The front lower corners of a flail head slide over stones and kerbs on a bent steel tube. We need the plate that carries this tube and holds it to the head's side, so that a worn or bent skid can be replaced. 240 a year, for left and right.

Datum: the rotor's axis, forward and up. The head's side is flat 5 mm plate with four 9 mm holes at (339, 45), (279, -42), (169, -64) and (26, -96). The tube is 28 mm in diameter. Its centre line runs through (403, 95), (326, -72) and (8, -132), with a 60 mm bend radius, and it lies against the plate's outer face. Behind the last hole the roller's arm swings in the plate's own plane and reaches up to 8.5 mm forward of the datum, so the plate must end ahead of that.

The ground may push one skid up with the head's whole weight, 850 N. Flails pass close inside the head's wall, so nothing bulky may stand there.

The plate is a flat strip, laser-cut from 5 mm S235, whose outline follows the tube's bend. It's the same for both sides: turned over, the left becomes the right, so its edges are broken on both faces.

The tube's middle lies 14 mm outside the plate and so 19 mm from the wall, where 850 N tilts the joint with only 16 Nm, shared by four M8 screws. At the tube's rear end, 195 mm behind the middle of the screws, the same push also turns the plate along the wall with 166 Nm. The rearmost screw then takes about 660 N across; clamped with 10 kN, it holds 1000 N by friction alone, at a coefficient of 0.1. Knocks matter more than that load, and the plate matches the wall it lies on.

The strip is about 55 to 60 mm wide. That leaves room to weld the tube along both sides and still keep the screws 18 mm or more from its wall, so a socket fits over the nuts outside. Low button heads go inside, toward the flails. The corner that leads over the ground is rounded to 64 mm. Plate and tube are welded, then powder coated.

CAD program (CadQuery, mm):

```python
"""Skid plate. x runs to the rear and z up from the floor; the rotor's axis, the brief's datum, lies at x = -788, z = 182.
y = 0 is the middle of the plate's thickness."""

import cadquery as cq

CLEAR = {3: 3.4, 5: 5.5, 6: 6.6, 8: 9, 10: 11, 12: 13.5}  # clearance holes, ISO 273
SKID_T = 5
SKID_BOLTS = [(-1127, 227), (-1067, 140), (-957, 118), (-814, 86)]

# x, z and rounding radius of each corner
OUTLINE = [(-1143, 287, 4), (-1083, 160, 30), (-799, 102, 4), (-799, 44, 2), (-1118, 104, 64), (-1198, 277, 4), (-1184, 287, 4)]

plate = (
    cq.Workplane("XZ")
    .polyline([(x, z) for x, z, r in OUTLINE])
    .close()
    .pushPoints(SKID_BOLTS)
    .circle(CLEAR[8] / 2)
    .extrude(SKID_T / 2, both=True)
)
for x, z, r in OUTLINE:
    plate = plate.edges("|Y").edges(cq.selectors.NearestToPointSelector((x, 0, z))).fillet(r)

result = plate
```
